A flat lid, 120 × 99 mm with 8 mm corners, closes an access opening in the column of an industrial arm, and needs a seal against water jets. The lid rests on four metal spacers, 8 mm across and 2 mm high, at ±50 mm lengthwise and ±33 mm crosswise from the centre, so the gap is always 2 mm. The opening below is a 101 mm circle cut off by flats 86 mm apart, and must stay free for a spanner. With only four screws, the lid cannot press hard. 2,000 seals are needed a year.

Four widely spaced screws would bow the lid over solid rubber, so the seal is soft foam. It is 3 mm thick and squeezed to the 2 mm that the spacers set, a third of its height. That takes up small errors in the seat and some bending of the lid, and nobody can overtighten it.

The outside follows the lid, 120 × 99 mm with 8 mm corners. The inside follows the opening: a 101 mm circle with flats 86 mm apart. Beside the flats the band is 6.5 mm wide.

Four 8.2 mm holes fit round the 8 mm spacers. These are loose rings, and the foam keeps them over their threads while the lid goes on. One stroke of a steel-rule die cuts the whole shape from sheet.

The model, in OpenSCAD:

```openscad
// Lid gasket. A ring of foam; the lid is screwed down on four spacers that stand in it.

$fn = 96;

THICK_FOAM_T = 3;  // foam under the column's lid, free
LID = [120, 99];
LID_R = 8;
LID_HOLE = [101, 86];  // the opening's diameter and its width across flats
LID_SCREWS = [50, 33];
LID_SPACER_D = 8;

module rounded_rectangle(size, r) {
    offset(r = r)
        square([size[0] - 2 * r, size[1] - 2 * r], center = true);
}

module opening() {
    intersection() {
        circle(d = LID_HOLE[0], $fn = 192);
        square([LID[0], LID_HOLE[1]], center = true);
    }
}

module gasket() {
    linear_extrude(height = THICK_FOAM_T)
        difference() {
            rounded_rectangle(LID, LID_R);
            for (u = [-1, 1], v = [-1, 1])
                translate([u * LID_SCREWS[0], v * LID_SCREWS[1]])
                    circle(r = LID_SPACER_D / 2 + 0.1);
            opening();
        }
}

gasket();
```
